Body of a soft closer that draws a tray's left side home over its last 40 mm. Datum: x inward from the closet panel, y back from the fixed rail's front end, z up from its underside.
- It stands on the rail's steel base, top at z 1.9. The base has holes, countersunk below to 6.4 mm, at x/y 9.5/105 (4.2 mm) and 31.5/116, 9.5/150, 12/212, 12/274 (5 mm).
- An acetal carriage, 11.1 mm wide plus a 1.4 mm flange on each side up to z 3, and centred on x 20.75, slides 40 mm. Its rear end goes from y 132 (parked) to 172.
- Its latch pivots at x 13.5, y 106 when parked. It must hook on 18 mm in front of the pivot, outboard of x 15, against 12 N.
- Two springs pull forward at z 11, about x 9.4, 157 mm long when parked.
- Oil damper, 8 × 108 mm, on x 20, z 8.4, behind the carriage, with a 2 mm rod forward to it.
- A striker passes above z 5 at x 20.7 to 26, back to y 147 when the tray is shut.
- Room: z 14, but z 7.7 inboard of x 27; y 296.
- Yearly need: 20,000.

I mould this in PA6-GF30. It is stiff enough to hold the springs for years, and it slides well against the acetal carriage as long as the slideway and the catch are greased. Dry, its glass fibres would wear the acetal.

The plate is 2.5 mm thick, so its top at z 4.4 stays 0.6 mm under the striker. It forms a fork with the slideway between its prongs. The slideway is 11.5 mm wide and ends at y 172, which stops the carriage. Rebates 1.3 mm high leave lips that keep the carriage down, and they open downward, so the mould needs no side slides there.

The outer prong ends in an 18 mm radius, and the latch hooks round it. The radius is centred 0.9 mm beside the pivot, so the spring pull keeps the latch hooked.

Two claws with 7.4 mm throats snap over the 8 mm damper between 3 mm end walls. A hollow tower at the rear has an eye for each spring. Five 4 mm pegs are melted into the base's countersinks. The tight hole locates the housing, and the loose ones take up shrinkage.

The part in CadQuery (millimetres):

```python
"""Left housing. In the fixed rail's coordinates. The carriage's flanges run under the slideway's lips."""

import cadquery as cq

GAP = 0.2  # running clearance of mouldings
DRAFT = 1
CAB_T = 1.9
CLOSE_RUN = 40
PLATE_T, RIB, THIN_WALL = 2.5, 1.6, 1.3
PLATE_TOP = CAB_T + PLATE_T
HOUSING_X, HOUSING_END, PRONG_X = (4.5, 27), 295, 35
SLIDEWAY_X, REBATE_W, REBATE_H = (15, 26.5), 1.4, 1.3
PEGS = ((9.5, 105), (31.5, 116), (9.5, 150), (12, 212), (12, 274))
PEG_D = 4
PEG_TAIL = 0.9
HEAD_D = 6.4
DAMPER_X, DAMPER_D, DAMPER_L, THRUST_WALL = 20, 8, 108, 3
DAMPER_Z = PLATE_TOP + DAMPER_D / 2
ROD_D = 2
CLAW_L, CLAW_T, CLAW_TOP, CLAW_IN, THROAT = 6, 1.4, DAMPER_Z + 2.6, 12, DAMPER_D - 0.6
SPRING_XS = (7, 11.7)
SPRING_Z = 11
ANCHOR_X, ANCHOR_W, ANCHOR_L = sum(SPRING_XS) / 2, 8.8, 6
EYE_W, EYE_L, EYE_PITCH = 1.8, 2.2, 3.4
PIVOT_X = 13.5
PIVOT_Y = 106
PARK_ANGLE = 18
HORN_Y = (2, 5)
CATCH_R = 18  # the latch laps the catch by 3.5 when the striker lets go, and by 5.5 parked
PAST_CENTRE = 0.9  # the catch curves about a point beside the pivot, so the springs keep it hooked
CARRIAGE_Y = (HORN_Y[1] + GAP / 2, 26)
SLIDEWAY_END = PIVOT_Y + CARRIAGE_Y[1] + CLOSE_RUN
DAMPER_Y = SLIDEWAY_END + THRUST_WALL + GAP
CLAW_YS = (DAMPER_Y + CLAW_IN, DAMPER_Y + DAMPER_L - CLAW_L)
SPRING_Y = PIVOT_Y + CARRIAGE_Y[1]
SPRING_L = HOUSING_END - ANCHOR_L - SPRING_Y


def span(xs, ys, base, height, taper=0):
    """A block between two x and two y, of a height above its base."""
    return (
        cq.Workplane("XY", origin=(sum(xs) / 2, sum(ys) / 2, base))
        .rect(xs[1] - xs[0], ys[1] - ys[0])
        .extrude(height, taper=taper)
    )


def about(middle, size):
    return middle - size / 2, middle + size / 2


def anchor_hollow(face_y, way):
    """The room under a spring anchor's roof, open toward the springs."""
    ys = sorted((face_y - way * GAP, face_y + way * (ANCHOR_L - THIN_WALL)))
    return span(about(ANCHOR_X, ANCHOR_W - 2 * THIN_WALL), ys, CAB_T, SPRING_Z - RIB / 2 - CAB_T, DRAFT)


def spring_anchor(body, face_y, way, base):
    """A tower that reaches from face_y along way, with an eye in its roof for the hook of each spring."""
    ys = sorted((face_y, face_y + way * ANCHOR_L))
    tower = span(about(ANCHOR_X, ANCHOR_W), ys, base, SPRING_Z + RIB / 2 - base, DRAFT)
    eyes = (
        cq.Workplane("XY", origin=(ANCHOR_X, face_y + way * ANCHOR_L / 2, SPRING_Z))
        .pushPoints([(-EYE_PITCH / 2, 0), (EYE_PITCH / 2, 0)])
        .box(EYE_W, EYE_L, RIB)
    )
    return body.union(tower).cut(anchor_hollow(face_y, way)).cut(eyes)


def parked(x, y):
    """Where a point of the parked latch lies in the housing."""
    latch = cq.Location((PIVOT_X, PIVOT_Y, 0), (0, 0, 1), -PARK_ANGLE)
    return (latch * cq.Location((x, y, 0))).toTuple()[0][:2]


staked = True

seat = DAMPER_D / 2 + GAP / 2

part = (
    cq.Workplane("XY", origin=(0, 0, CAB_T))
    .moveTo(*parked(PAST_CENTRE, 0))  # the outer prong's round end is the catch
    .circle(CATCH_R)
    .extrude(PLATE_T)
    .intersect(span((HOUSING_X[0], SLIDEWAY_X[0]), (0, HOUSING_END), CAB_T, PLATE_T))
    .union(span(HOUSING_X, (PIVOT_Y, HOUSING_END), CAB_T, PLATE_T))
    .union(span((HOUSING_X[1], PRONG_X), (PIVOT_Y, DAMPER_Y + CLAW_L), CAB_T, PLATE_T))
    .cut(span(SLIDEWAY_X, (0, SLIDEWAY_END), CAB_T, PLATE_T))
    .cut(span((SLIDEWAY_X[1], PRONG_X), (0, PIVOT_Y + HORN_Y[1] - GAP), CAB_T, PLATE_T))
    .cut(span((SLIDEWAY_X[0] - REBATE_W, SLIDEWAY_X[1] + REBATE_W), (0, SLIDEWAY_END), CAB_T, REBATE_H))
)

# the damper's end walls and claws
far_wall = DAMPER_Y + DAMPER_L + GAP
for ys in ((SLIDEWAY_END, DAMPER_Y - GAP), (far_wall, far_wall + THRUST_WALL)):
    part = part.union(span(about(DAMPER_X, DAMPER_D), ys, PLATE_TOP, CLAW_TOP - PLATE_TOP, DRAFT))
bore = (
    cq.Sketch()
    .circle(seat)
    .push([(0, DAMPER_D / 2)])
    .rect(THROAT, DAMPER_D)
    .reset()
    .push([(0, -DAMPER_Z / 2)])
    .trapezoid(2 * (seat + GAP), DAMPER_Z, 90 - DRAFT)
    .reset()
    .clean()
)
for y in CLAW_YS:
    claw = span(about(DAMPER_X, 2 * (seat + CLAW_T)), about(y, CLAW_L), PLATE_TOP, CLAW_TOP - PLATE_TOP, DRAFT)
    opening = (
        cq.Workplane("XZ", origin=(DAMPER_X, y, DAMPER_Z))
        .placeSketch(bore)
        .extrude(CLAW_L / 2, both=True)
    )
    part = part.union(claw).cut(opening)

# the rod passes over a saddle
saddle_z = DAMPER_Z - ROD_D / 2 - GAP
part = part.cut(span(about(DAMPER_X, DAMPER_D), (SLIDEWAY_END, DAMPER_Y), saddle_z, CLAW_TOP - saddle_z))

part = spring_anchor(part, SPRING_Y + SPRING_L, 1, PLATE_TOP)

tail = 0 if staked else PEG_TAIL  # melted flush into the rail's countersinks
part = part.union(
    cq.Workplane("XY", origin=(0, 0, -tail)).pushPoints(PEGS).circle(PEG_D / 2).extrude(CAB_T + tail)
)
if staked:
    head = cq.Solid.makeCone(HEAD_D / 2, PEG_D / 2, (HEAD_D - PEG_D) / 2)
    part = part.union(cq.Workplane("XY").pushPoints(PEGS).eachpoint(head))

result = part
```
